The shaft of an oil pump takes up to 7.5 N m from a 15 mm coupling with a 5 x 5 x 25 mm key and turns a rotor at 1,500 rpm. Measured along the axis from the pump's rear joint, the rotor (bore 20 mm, 6 x 6 x 20 mm key) lies from 0 to 25 mm, a 12 x 37 x 12 mm bearing from -21 to -9 with an M12 x 1 nut 5.4 mm high behind it, a 15 x 35 x 11 mm bearing from 62 to 73, two 15 mm lip seals from 74 to 90, and the coupling from 94 to 128; between the bearings the shaft passes 21 mm holes. Oil pressure pushes the rotor sideways with up to 2,400 N, the front bearing goes on over the drive end, the rear one must slide off by hand, and 5,000 shafts are needed yearly.

Supports at -15 and 67.5 mm put two thirds of the side load, 1,600 N, on the rear bearing. The bending moment at the rotor is 1,600 × 27.5 = 44 N m. The key seat leaves 16.5 mm of the 20 mm journal, so the stress is about 100 MPa, which C45 carries easily.

The shaft is turned from bar, its key seats are milled, the seal track is induction hardened, and the fits are ground between centres. The 19.96 mm journal lets the rotor float, and its ends are the shoulders for both bearings. The front seat is 15.003 mm for a press fit. The seal track is 14.9 mm and the drive end 14.99 mm, so the bearing slides over both.

The rear seat is 11.99 mm, loose enough to slide, because the nut clamps that bearing. Undercuts 2 mm wide give the grinding wheel room at both shoulders. The coupling's key seat grips, while the rotor's is 0.02 mm wide of its key for laying in by hand.

CAD program (FreeCAD, mm):

```python
"""Shaft."""

import math
import FreeCAD as App
import Part
from FreeCAD import Vector

DRILL_POINT = 140
EDGE = 0.5
POCKET_H = 25
ROTOR_BORE = 20
CLIP_Z = 90
FRONT_BEARING = (15, 35, 11)
FRONT_Z = 62
REAR_BEARING, REAR_TOP = (12, 37, 12), -9  # 6301
REAR_Z = REAR_TOP - REAR_BEARING[2]
SHAFT_D, SHAFT_TOP, SHAFT_END, SHAFT_EDGE = 15, 128, -28, 1
DRIVE_D, TRACK_D = SHAFT_D - 0.01, SHAFT_D - 0.1  # the front bearing slides over the drive end, and clears the lips' track (h11)
FRONT_SEAT_D, REAR_SEAT_D = FRONT_BEARING[0] + 0.003, REAR_BEARING[0] - 0.01  # j5, pressed; g5, clamped by the nut
JOURNAL_D, UNDERCUT_W, UNDERCUT_H = ROTOR_BORE - 0.04, 2, 0.25
TAIL_D = 12
TAIL_NECK_D = 10.4
TAIL_EDGE = 0.7
TAIL_TOP = REAR_Z - 1
CENTRE_D, CENTRE_PILOT, CENTRE_DEPTH = 4.25, 2, 4.5  # DIN 332 A2
KEY_GRIP, KEY_SLIP, KEY_END_PLAY = 0.02, 0.02, 0.2  # P9 holds the coupling's key; the rotor's is laid into H9 by hand
COUPLING_KEY = (5, 25, 3, 110)
ROTOR_KEY = (6, 20, 3.5, POCKET_H / 2)
KEYSEATS = [(ROTOR_BORE, ROTOR_KEY, KEY_SLIP), (SHAFT_D, COUPLING_KEY, -KEY_GRIP)]


def drill(d, depth, start, direction):
    """A blind hole with the drill's point."""
    point = d / 2 / math.tan(math.radians(DRILL_POINT / 2))
    hole = Part.makeCylinder(d / 2, depth, start, direction)
    return hole.fuse(Part.makeCone(d / 2, 0, point, start + direction * depth, direction))


def key_seat(d, key, fit):
    """A round-ended slot along z, cut from the key's floor outwards along x."""
    width, length, depth, middle = key
    x = d / 2 - depth
    r = (width + fit) / 2
    end = (length + KEY_END_PLAY) / 2
    low, high = middle - end + r, middle + end - r
    p1, p2 = Vector(x, -r, low), Vector(x, -r, high)
    p3, p4 = Vector(x, r, high), Vector(x, r, low)
    outline = Part.Wire([
        Part.LineSegment(p1, p2).toShape(),
        Part.Arc(p2, Vector(x, 0, middle + end), p3).toShape(),
        Part.LineSegment(p3, p4).toShape(),
        Part.Arc(p4, Vector(x, 0, middle - end), p1).toShape(),
    ])
    return Part.Face(outline).extrude(Vector(d, 0, 0))


def make_ring(inside, outside, height, z):
    base = Vector(0, 0, z)
    return Part.makeCylinder(outside / 2, height, base).cut(Part.makeCylinder(inside / 2, height, base))


def rims(shape, d, *heights):
    """The circular edges of diameter d at the given heights."""
    return [
        e for e in shape.Edges
        if isinstance(e.Curve, Part.Circle)
        and abs(e.Curve.Radius - d / 2) < 1e-4
        and any(abs(e.Curve.Center.z - z) < 1e-4 for z in heights)
    ]


lands = [(TAIL_D, TAIL_TOP), (REAR_SEAT_D, REAR_TOP), (JOURNAL_D, FRONT_Z), (FRONT_SEAT_D, FRONT_Z + FRONT_BEARING[2]), (TRACK_D, CLIP_Z), (DRIVE_D, SHAFT_TOP)]
cylinders = []
start = SHAFT_END
for d, end in lands:
    cylinders.append(Part.makeCylinder(d / 2, end - start, Vector(0, 0, start)))
    start = end
shaft = cylinders[0].multiFuse(cylinders[1:]).removeSplitter()

shaft = shaft.makeChamfer(EDGE, rims(shaft, JOURNAL_D, REAR_TOP, FRONT_Z))
shaft = shaft.makeChamfer(TAIL_EDGE, rims(shaft, TAIL_D, SHAFT_END))
shaft = shaft.makeChamfer(SHAFT_EDGE, rims(shaft, DRIVE_D, SHAFT_TOP))

for z, d in ((FRONT_Z, FRONT_BEARING[0] - 2 * UNDERCUT_H), (REAR_TOP - UNDERCUT_W, REAR_BEARING[0] - 2 * UNDERCUT_H), (TAIL_TOP, TAIL_NECK_D)):
    shaft = shaft.cut(make_ring(d, ROTOR_BORE, UNDERCUT_W, z))

for z, direction in ((SHAFT_TOP, Vector(0, 0, -1)), (SHAFT_END, Vector(0, 0, 1))):
    face_centre = Vector(0, 0, z)
    shaft = shaft.cut(drill(CENTRE_PILOT, CENTRE_DEPTH, face_centre, direction))
    shaft = shaft.cut(Part.makeCone(CENTRE_D / 2, 0, CENTRE_D / 2 / math.tan(math.radians(30)), face_centre, direction))

for d, key, fit in KEYSEATS:
    shaft = shaft.cut(key_seat(d, key, fit))

result = shaft
Part.show(result)
```
